- The upper end of a small motor stands out of a toy quadcopter's pod. This part covers it, keeps it from working upward, and leads its two wires down inside.
- Datum: motor axis, x toward the rotor, heights from the floor.
- Motor: 7 mm across, top at z = 59.5. Two 0.8 mm wires leave its top edge on the -x side.
- Shell: a round-ended opening, 10.8 mm wide and 12.2 mm long in x, centred at x = -0.7. The shell's top is at about z = 51. Its underside is at z = 50.1 on the +x side and 50.9 on the -x side.
- The part is on the motor before the shell closes from above.
- A propeller sweeps overhead; stay below z = 63.
- The motor runs hot and needs air.
- 400,000 a year.

Since the shell comes down last, it can do the fastening. Two tabs at the foot of the cap reach 1 mm under the shell, at 49.95 and 50.7 mm, just below its underside. No screw is needed.

The cap is moulded in ABS, 10.4 mm wide at its foot and drafted 2 degrees to its top at 61.8 mm, where the edge is rounded by 2.2 mm. It is 1.4 mm longer on the wires' side. There a 2 mm channel takes them down past the can.

Only the last 2.6 mm below the motor's top is gripped, in a 6.97 mm seat. Lower down the wall stands clear, so air can pass along the can. It enters by two side windows, 4 mm wide at their tops, and two slits of 1.5 mm. All four run down to the rim, so the core forms them without slides. They end at 54.5 mm, and some 3.5 mm of them shows above the shell.

The part in CadQuery (millimetres):

```python
"""Motor cap. Here x = 0 is the rotor's axis, and the motor's axis stands at x = -12.6; heights count from the floor."""

import math
import cadquery as cq

WALL = 0.9
DRAFT = 0.75
SHUT_OFF = 3
POD_TOP = 51
DECK = 38.6  # underside of the pod's floor
DECK_TOP = DECK + WALL
MODULE = 0.4
PINION_TEETH = 9
GEAR_TEETH = 54
CENTRES = MODULE * (PINION_TEETH + GEAR_TEETH) / 2
MOTOR_D = 7
MOTOR_LONG = 20
GRIP = 0.03
MOTOR_TOP, MOTOR_SEAT, MOTOR_BORE = DECK_TOP + MOTOR_LONG, 2.6, MOTOR_D - GRIP
CAP_D, CAP_TAIL, CAP_TOP, CAP_ROUND, CAP_DRAFT, CAP_WINDOW, CAP_WINDOW_TOP = 10.4, 1.4, 61.8, 2.2, 2, 4, 54.5
CAP_WINDOW_BACK, CAP_SLIT, CAP_SLIT_ANGLE = 1, 1.5, 42
CAP_Z, CAP_TAB, LEAD_WAY = 49, (2.4, 4), 2


def post(at, root, tip, d, draft=DRAFT):
    """An upright round boss, pin or bore, d across at its tip and drafted toward its root."""
    grow = (tip - root) * math.tan(math.radians(draft))
    return cq.Workplane("XY", origin=(*at, root)).circle(d / 2 + grow).extrude(tip - root, taper=draft)


def pad(at, size, root, tip, corner=0.0, draft=DRAFT):
    """An upright rectangular pad or pocket, of that size at its tip and drafted toward its root."""
    grow = (tip - root) * math.tan(math.radians(draft))

    def section(more):
        if corner >= min(size) / 2:
            return cq.Sketch().slot(size[0] - size[1], size[1] + 2 * more)
        outline = cq.Sketch().rect(size[0] + 2 * more, size[1] + 2 * more)
        return outline.vertices().fillet(corner + more).reset() if corner else outline

    return (
        cq.Workplane("XY", origin=(*at, root))
        .placeSketch(section(grow), section(0).moved(cq.Location((0, 0, tip - root))))
        .loft(ruled=True)
    )


def both_sides(shape, plane="XZ"):
    return shape.union(shape.mirror(plane))


def cap_outline(root, tip, more=0.0, draft=CAP_DRAFT):
    """The motor cap's outside, which is longer toward the body, where the leads run down."""
    d = CAP_D + 2 * more - 2 * (tip - CAP_Z) * math.tan(math.radians(draft))
    return pad((-CENTRES - CAP_TAIL / 2, 0), (d + CAP_TAIL, d), root, tip, d, draft)


def motor_cap_hollow():
    """The seat on the motor, the leads' channel, and four cooling windows."""
    slit = (
        pad((CAP_D / 2 - 1, 0), (3, CAP_SLIT), CAP_Z, CAP_WINDOW_TOP, 0, SHUT_OFF)
        .rotate((0, 0, 0), (0, 0, 1), CAP_SLIT_ANGLE)
        .translate((-CENTRES, 0, 0))
    )
    return (
        cap_outline(CAP_Z, MOTOR_TOP - MOTOR_SEAT, -WALL - 0.1)
        .union(post((-CENTRES, 0), CAP_Z, MOTOR_TOP, MOTOR_BORE, 0))
        .union(post((-CENTRES, 0), MOTOR_TOP, CAP_TOP - WALL - 0.2, MOTOR_D - 1.8, 2))
        .union(pad((-CENTRES - 3, 0), (4.2, LEAD_WAY), CAP_Z, CAP_TOP - 1.9, 0.5, 1))
        .union(pad((-CENTRES - CAP_WINDOW_BACK, 0), (CAP_WINDOW, CAP_D + 1), CAP_Z, CAP_WINDOW_TOP, 0, SHUT_OFF))
        .union(both_sides(slit))
    )


cap = cap_outline(CAP_Z, CAP_TOP).faces(">Z").edges().fillet(CAP_ROUND)
# two tabs under the upper shell keep cap and motor in
cap = cap.union(pad((CAP_D / 2 - CENTRES, 0), CAP_TAB, CAP_Z, POD_TOP - 1.05))
cap = cap.union(pad((-CAP_D / 2 - CAP_TAIL - CENTRES, 0), CAP_TAB, CAP_Z, POD_TOP - 0.3))

result = cap.cut(motor_cap_hollow())
```
